We need the push rod that lifts a robot's arm from the wheel shaft. There is one on each side, 40,000 a year in all.

Heights are above the shaft's axis, distances outward from mid-width.

- Below: a nylon eccentric disc, 15 mm across and 4.5 mm off centre, at 35.6 to 43.4 mm out. It is drafted by 1° to both sides from 37.5 mm out, where it is widest. The rod rests on it and must lift off freely when a hand raises the arm.
- Above: the arm's hinge, directly over the shaft, moves between 74.5 and 83.5 mm high and up to 1.1 mm fore and aft. A shoulder screw with a 2.3 mm thread enters from outside; the arm's face is 40.2 mm out.
- Between: a guide on the side frame, 20.6 to 27 mm high, with a passage 5.7 mm wide, from the frame's face at 34.5 mm to 40.3 mm out.

Normal load is about 1 N; with the arm held down, about 60 N at mid-stroke. Dry, indoors.

From hinge to eccentric the rod measures 79 - 7.5 = 71.5 mm. Its foot is a broad shoe, 16.4 mm wide, because the eccentric's crest wanders 4.5 mm to each side in a turn. The sole is flat to 3.8 mm from its middle; beyond that its rounded ends bear, so the point of contact wanders 4.1 mm and the rod loses only 0.02 mm of height. The shoe is open at the top and hooks round nothing, so it lifts off freely. It is 8 mm deep and lies over most of the eccentric's width, but does not bear on all of it: both are drafted by 1° from 37.5 mm out, so they touch there, under the bar's middle, and stand 0.2 mm apart at the shoe's outer edge. That is enough for 1 N; the test with a held arm is also to show whether the sole dents. The shoe is cored to walls of about 1.2 mm.

The bar is 5 mm thick and fits between frame and arm. It is 4.4 mm wide above and 5.4 mm where it runs in the guide, which leaves play for the hinge's small arc.

ABS is enough, fluted to an I-section with a 1.6 mm web. With a second moment of 25 mm⁴, its draft included, it buckles at π² x 2200 x 25 / 71.5² = 106 N, against 60 at mid-stroke; nearer the top the load grows, so a held arm is to be tested. The hinge screw cuts its thread in a 1.84 mm hole, and its hold under that load is to be tested.

Two slides form the bar's outer half and the shoe's cup.

The model, in CadQuery:

```python
"""Rod. The origin is the arm's hinge; y runs up, and z outward from the bar's middle, which lies 37.5 mm from mid-width."""

import cadquery as cq

DRAFT = 1
WALL, THIN_WALL = 1.6, 1.2
PLAY = 0.2
CLOSE_PLAY = 0.1
LEAD_IN = 0.3
AXLE_Z = 27.5
SHOULDER_Z = 106.5
ROD_T = 5
ROD_W = 4.4
ROD_EYE = 5.4
ROD_SLIDE = (44, 5.4)
SHOE_L, SHOE_H, SHOE_T, SHOE_R, SHOE_FOOT = 16.4, 7, 8, 4.4, (6.6, 1.2)  # the rod flares to a foot so wide and high
STEP_THREAD = 2.3
CAM_D = 15


def both_sides(*corners):
    return [*corners, *[(-x, y) for x, y in reversed(corners)]]


ROD_L = SHOULDER_Z - AXLE_Z - CAM_D / 2


def shoe_plan(inset):
    return (
        cq.Sketch()
        .push([(0, (SHOE_H + inset) / 2 - ROD_L)])
        .rect(SHOE_L - 2 * inset, SHOE_H - inset)
        .reset()
        .vertices("<Y")
        .fillet(SHOE_R - inset)
        .reset()
    )


def cup_mouth():
    """The shoe's opening, round three sides of the rod's foot."""
    half, foot = SHOE_L / 2 - THIN_WALL - CLOSE_PLAY, SHOE_FOOT[0] / 2 + CLOSE_PLAY
    inner, outer = THIN_WALL - ROD_T / 2, SHOE_T - ROD_T / 2 - THIN_WALL
    corners = both_sides((foot, ROD_T / 2 + PLAY), (foot, inner), (half, inner), (half, outer))
    return (
        cq.Sketch()
        .polygon([*corners, corners[0]])
        .vertices(">>Y[-2]")
        .fillet(0.5)
        .reset()
        .vertices("<X or >X")
        .fillet(0.6)
        .reset()
    )


def shoe_cup():
    """The shoe's hollow, open at the top."""
    limits = cq.Workplane("XY").placeSketch(shoe_plan(THIN_WALL)).extrude(SHOE_T, both=True)
    return (
        cq.Workplane("XZ", origin=(0, SHOE_H - ROD_L, 0))
        .placeSketch(cup_mouth())
        .extrude(SHOE_H, taper=DRAFT)
        .intersect(limits)
    )


(slide_from, slide_w), (foot_w, foot_h) = ROD_SLIDE, SHOE_FOOT
rim = SHOE_H - ROD_L

# the bar's foot, slide and shank run into one another, and the shank into the eye
foot_plan = both_sides((foot_w / 2, rim - 1), (foot_w / 2, rim), (slide_w - foot_w / 2, rim + 2 * foot_h))
slide_plan = both_sides((slide_w / 2, rim - 1), (slide_w / 2, -slide_from - 2), (ROD_W - slide_w / 2, -slide_from + 2))
shank_plan = both_sides((ROD_W / 2, -slide_from - 2), (ROD_W / 2, 0))

rod = cq.Workplane("XY").circle(ROD_EYE / 2).extrude(ROD_T / 2, taper=DRAFT)
for plan in (shank_plan, slide_plan, foot_plan):
    rod = rod.union(cq.Workplane("XY").polyline(plan).close().extrude(ROD_T / 2, taper=DRAFT))
rod = rod.mirror("XY", union=True)

shoe_outer = cq.Workplane("XY").placeSketch(shoe_plan(0)).extrude(SHOE_T - ROD_T / 2, taper=DRAFT)
shoe_inner = cq.Workplane("XY").placeSketch(shoe_plan(0)).extrude(ROD_T / 2, taper=DRAFT).mirror("XY")
rod = rod.union(shoe_outer).union(shoe_inner)
rod = rod.faces(">Z").edges().fillet(0.5)
rod = rod.cut(shoe_cup())

# under the foot the shoe is cored from the inner side
pocket = (
    cq.Workplane("XY", origin=(0, SHOE_H / 2 - ROD_L, -ROD_T / 2))
    .placeSketch(
        cq.Sketch()
        .rect(foot_w - 2 * THIN_WALL, SHOE_H - 2 * THIN_WALL - PLAY)
        .vertices()
        .fillet(0.6)
        .reset()
    )
    .extrude(ROD_T - THIN_WALL, taper=DRAFT)
)
rod = rod.cut(pocket)

for top, foot in ((ROD_EYE, slide_from - 5), (slide_from - 4, ROD_L - SHOE_H - foot_h)):
    for side in (-1, 1):
        flute = (
            cq.Workplane("XY", origin=(0, -(top + foot) / 2, side * WALL / 2))
            .rect(ROD_W - 2 * THIN_WALL, foot - top)
            .extrude(side * ROD_T)
        )
        rod = rod.cut(flute)

# the hinge's screw hole, with a lead-in at the mouth
bore_d = 0.8 * STEP_THREAD
rod = rod.copyWorkplane(cq.Workplane("XY", origin=(0, 0, ROD_T / 2))).cskHole(bore_d, bore_d + 2 * LEAD_IN, 90)

result = rod
```
